A camera under the roof of a sheet box looks out through an opening, obliquely down on a bar's marked face.

Datum: underside of the box's roof, at the middle of two screw holes; y points away from the opening, z up.

- Roof: 2 mm sheet with two 5.5 mm holes at x = ±18, y = 0, screwed from above. It is flat from y = -27 onward.
- The camera's mounting face is 50 × 50, centred at y = 65, z = -45. The view is toward -y, 37° below horizontal.
- Two M4 threads lie in that face at x = ±15, level with its centre.
- The camera weighs 0.42 kg. Its screws are reached from behind.
- The angle is fixed; focus is set on the camera.
- Indoors, beside a lens.
- 12 a year.

Since the viewing angle never changes, it can be folded into the part instead of set on a joint that may slip. The bracket is 3 mm stainless 304, laser cut and bent once through 53°, which turns the camera's face 37° below the horizontal view.

The upper leg lies against the roof from y = -17, on its flat part, and is about 50 long to the bend's corner. Two 7 mm holes at x = ±18 take M5 rivet nuts, so the screws can be driven from above with no nut to hold inside the box. A hand only holds the bracket up to the roof until the first screw bites.

The sloping leg is about 78 long and ends 25 mm past the camera's centre, level with the edge of its body. At 60 wide it backs the full mounting face. Two 4.5 mm holes take the M4 screws from behind.

The model, in build123d:

```python
"""Box camera bracket, in the whole machine's coordinates: the brief's datum lies at (-1595, 405, 1313), with its axes the same way.

The dial, the tower and AT_CAMERA_BRACKET serve another camera; this bracket takes the last two places of each list of screws.
"""

from build123d import *

WEST = (-1, 0, 0)
HERE = Location()
CLEAR = {3: 3.4, 4: 4.5, 5: 5.5, 6: 6.6, 8: 9, 10: 11, 12: 13.5, 16: 17.5}  # ISO 273 medium
RIVET_NUT = {5: (7, 10, 5.5), 6: (9, 11, 6.5), 8: (11, 13, 8)}  # hole, length as set, thread; they take the screws in sheet and tube walls
SHEET, BEND_R = 2, 2  # panels, and the inside radius of their bends


def facing(origin, way, across=None):
    """A place whose z points along way."""
    return Location(Plane(origin, x_dir=across, z_dir=way))


def spots(place, points, z=0):
    """Places at the points (x, y) of a face that lies z above place."""
    return [place * Pos(x, y, z) for x, y in points]


def grid(xs, ys):
    return [(x, y) for x in xs for y in ys]


def both(size):
    return (-size, size)


def within(outer, inner):
    """Each of the places inner, in each of the places outer."""
    return [a * b for a in outer for b in inner]


def holes(screws, d, depth, place=HERE):
    """Holes of diameter d from the screws' seats to depth, in the piece that stands at place."""
    with Locations(*[place.inverse() * screw * Pos(0, 0, -depth / 2) for screw in screws]):
        Hole(d / 2, depth / 2)


def nut_holes(screws, m, depth, place=HERE):
    holes(screws, RIVET_NUT[m][0], depth, place)


def folded(path, start, end, plane=Plane.XY, t=SHEET, r=BEND_R):
    """Sheet folded along path, which is the sharp outline of one face; the metal lies to its left. r: one inside radius, or one for each bend."""
    face = [Vector(*p) for p in path]
    ways = [(b - a).normalized() for a, b in zip(face, face[1:])]
    left = [Vector(-w.Y, w.X) for w in ways]
    back = [p + (a + b) * (t / (1 + a.dot(b))) for p, a, b in zip(face, left[:1] + left, left + left[-1:])]
    with BuildSketch(plane.offset(start)) as section:
        Polygon(*face, *back[::-1], align=None)
        for k in range(1, len(face) - 1):
            inside = r[k - 1] if isinstance(r, tuple) else r
            corners = (back[k], face[k]) if ways[k - 1].cross(ways[k]).Z > 0 else (face[k], back[k])
            for corner, radius in zip(corners, (inside, inside + t)):
                fillet(section.vertices().sort_by_distance(corner)[0], radius)
    extrude(section.sketch, amount=end - start, dir=plane.z_dir)


TOP = 965
RIM = (40, 40, 3)
AT_DIAL = Pos(-290, 0, 0)
CAMERA = 135
POCKET_R = 400


def station(angle):
    """x runs outward from the dial's axis."""
    return AT_DIAL * Rot(0, 0, angle)


AT_TOWER = station(CAMERA)
TOWER_X = (530, 690)
BOX_Z = (TOP + RIM[1], 1315)
CAMERA_REACH = TOWER_X[0] - POCKET_R
AT_CAMERA_BRACKET = AT_TOWER * Pos(TOWER_X[0], 0, 1440) * Rot(0, 0, 180)
BOX_CAMERA, BOX_TILT = (-1595, 470, 1268), 37  # it looks out and down on the bar's marked face
BOX_DOWN = polar(1, BOX_TILT - 90)
CAMERA_BRACKET_SCREWS = [AT_CAMERA_BRACKET * facing((-SHEET, y, 32), WEST) for y in both(18)] + spots(Pos(BOX_CAMERA[0], 405, BOX_Z[1]), grid(both(18), (0,)))
AT_CAMERAS = [AT_CAMERA_BRACKET * Pos(CAMERA_REACH, 0, 0), facing(BOX_CAMERA, (0, *polar(1, BOX_TILT)), (0, *BOX_DOWN))]
CAMERA_SCREWS = within(AT_CAMERAS, spots(HERE, grid((0,), both(15)), 3))

(x, y, z), under = BOX_CAMERA, BOX_Z[1] - SHEET - 3
with BuildPart() as bracket:
    folded([(388, under), (y + (under - z) * BOX_DOWN[0] / BOX_DOWN[1], under), (y + 25 * BOX_DOWN[0], z + 25 * BOX_DOWN[1])], x - 30, x + 30, Plane.YZ, 3, 3)
    nut_holes(CAMERA_BRACKET_SCREWS[2:], 5, 6)
    holes(CAMERA_SCREWS[2:], CLEAR[4], 3)

result = bracket.part
```
